Three swinging blades cut under a mower's spinning disc. This part holds their pins, and the owner removes it by hand to change blades. Heights are in mm below the disc's flat centre.

- Disc: flat to radius 42, then sloping down to 11.5 at radius 90, and flat to 125.
- Its three screw heads reach radius 23.8.
- Pins: 6.5 diameter, heads below, at radius 115, 120° apart. Their tips enter the disc.
- Blades: 35 × 18 × 0.7, underside at 13, free to turn fully. They sweep 26.6 round the pin.
- Three M5 thumb screws with 20 mm heads enter the disc at radius 35, in line with the pins.
- 2,400 rpm. Blade and pin weigh 2.6 and 4.2 g, with centres at radius 122.5 and 115.
- Stones, wet grass.
- 20,000 a year.

At 2,400 rpm each blade pulls with 20 N and its pin with about 30 N, and stones add blows. PA6-GF30 is strong and tough enough, and moulding gives the dish in one piece.

The carrier follows the disc's underside with a 2.5 mm wall. The dished shape stiffens the rim, which matters because the thumb screws hold it 80 mm inside the pins. A centre hole of 24.5 mm radius clears the disc's screw heads.

At each pin a 12 mm boss lifts the blade clear of the rest. The hole is 0.08 mm smaller than the pin and 3.5 mm deep. The steady 50 N presses on it with 50 / (6.4 × 3.5) = 2.2 MPa on average, and the pin's overhang of about 3 mm raises that to some 14 MPa at the hole's edges.

An upright edge round the rim narrows the slit to the disc to 0.3 mm, which keeps most grass out. A circle 57 mm across is cut out of it round each pin, so a blade can swing right round. There the slit stays 2.3 mm high, and some grass gets in.

The part in build123d (millimetres):

```python
"""Blade carrier. A dish under the disc. Its rim shuts the slit to the disc, but for where the blades swing.

Z points up. The underside of the disc's flat centre, from which the brief measures down, is at Z = 73.
"""

import math
from build123d import *

WALL = 3
DRAFT = 1
GRIP = 0.08
CLEAR = 5.5
CUT_Z = 60
BLADE_PIVOT_R = 115
BLADES = 3
DISC_R = 125
DISC_Z = 76
BLADE_CARRIER_T = 2.5
THUMB_SCREW_R = 35
BLADE_SWEEP_D = 57


def tan(degrees):
    return math.tan(math.radians(degrees))


def polar(r, degrees, centre=(0, 0)):
    return centre[0] + r * math.cos(math.radians(degrees)), centre[1] + r * math.sin(math.radians(degrees))


def outline(corners, inset=0, on=Plane.XY):
    """A flat face through corners (u, v, radius), drawn in by inset."""
    if sum(a[0] * b[1] - a[1] * b[0] for a, b in zip(corners, [*corners[1:], corners[0]])) < 0:
        corners = corners[::-1]
    spots, runs = [Vector(p[0], p[1]) for p in corners], []
    for k, spot in enumerate(spots):
        come, go = (spot - spots[k - 1]).normalized(), (spots[(k + 1) % len(spots)] - spot).normalized()
        turn = math.atan2(come.cross(go).Z, come.dot(go))
        inward = Vector(-(come + go).Y, (come + go).X).normalized()
        spot, hand = spot + inward * (inset / math.cos(turn / 2)), math.copysign(1, turn)
        r = corners[k][2] - inset * hand if len(corners[k]) > 2 and corners[k][2] else 0
        reach = max(r, 0) * math.tan(abs(turn) / 2)
        runs.append([spot - come * reach, spot + inward * (hand * r * (1 / math.cos(turn / 2) - 1)), spot + go * reach] if r > 0 else [spot])
    edges = []
    for run, following in zip(runs, runs[1:] + runs[:1]):
        if len(run) > 1:
            edges.append(Edge.make_three_point_arc(*run))
        edges.append(Edge.make_line(run[-1], following[0]))
    return on * Face(Wire(edges))


def peg(at, d, z0, z1, draft=0, on=Plane.XY):
    """A round of diameter d at z0 that grows toward z1 by the draft."""
    base = Plane(on.from_local_coords((at[0], at[1], z0)), x_dir=on.x_dir, z_dir=on.z_dir * math.copysign(1, z1 - z0))
    length = abs(z1 - z0)
    return Solid.make_cone(d / 2, d / 2 + length * tan(draft), length, base) if draft else Solid.make_cylinder(d / 2, length, base)


def turned(corners, at=(0, 0)):
    """A section (r, z, radius) revolved about the upright through at."""
    return Solid.revolve(outline(corners, on=Plane.XZ), 360, Axis.Z).translate((at[0], at[1], 0))


THUMB_SCREWS = [polar(THUMB_SCREW_R, 360 * k / BLADES) for k in range(BLADES)]
HUB_R = 26
PIN_D = 6.5
PIN_FOOT = CUT_Z - 3.8
PIVOTS = [polar(BLADE_PIVOT_R, 360 * k / BLADES) for k in range(BLADES)]
DISC_UNDER = [(DISC_R, CUT_Z + 1.5), (89.6, CUT_Z + 1.5, 13), (41.6, DISC_Z - WALL, 10), (10.1, DISC_Z - WALL)]
CARRIER_TOP = [(HUB_R - 1.5, DISC_Z - WALL), (40.5, DISC_Z - WALL, 10), (86, CUT_Z - 0.8, 13), (DISC_R, CUT_Z - 0.8)]
THUMB_SEAT_Z = DISC_Z - WALL - BLADE_CARRIER_T - 2.2


def carrier_face(drop):
    return [(r - 0.15 * drop * bool(radius), z - drop, *radius) for r, z, *radius in CARRIER_TOP]


top = CARRIER_TOP[-1][1]
with BuildPart() as carrier:
    add(turned([(DISC_R - 2.2, top - 1), (DISC_R, top - 1), (DISC_R, DISC_UNDER[0][1] - 0.3), (DISC_R - 2.1, DISC_UNDER[0][1] - 0.3)]))
    add([peg(at, BLADE_SWEEP_D, top - 2, DISC_Z, 3) for at in PIVOTS], mode=Mode.SUBTRACT)
    add(turned([*CARRIER_TOP, *carrier_face(BLADE_CARRIER_T)[::-1]]))
    add([peg(at, 12, PIN_FOOT, CUT_Z - 0.3) for at in PIVOTS] + [peg(at, 11, THUMB_SEAT_Z, DISC_Z - WALL - 1, DRAFT) for at in THUMB_SCREWS])
    add([peg(at, PIN_D - GRIP, PIN_FOOT - 1, CUT_Z) for at in PIVOTS] + [peg(at, CLEAR + 0.3, CUT_Z, DISC_Z) for at in THUMB_SCREWS], mode=Mode.SUBTRACT)

result = carrier.part
```
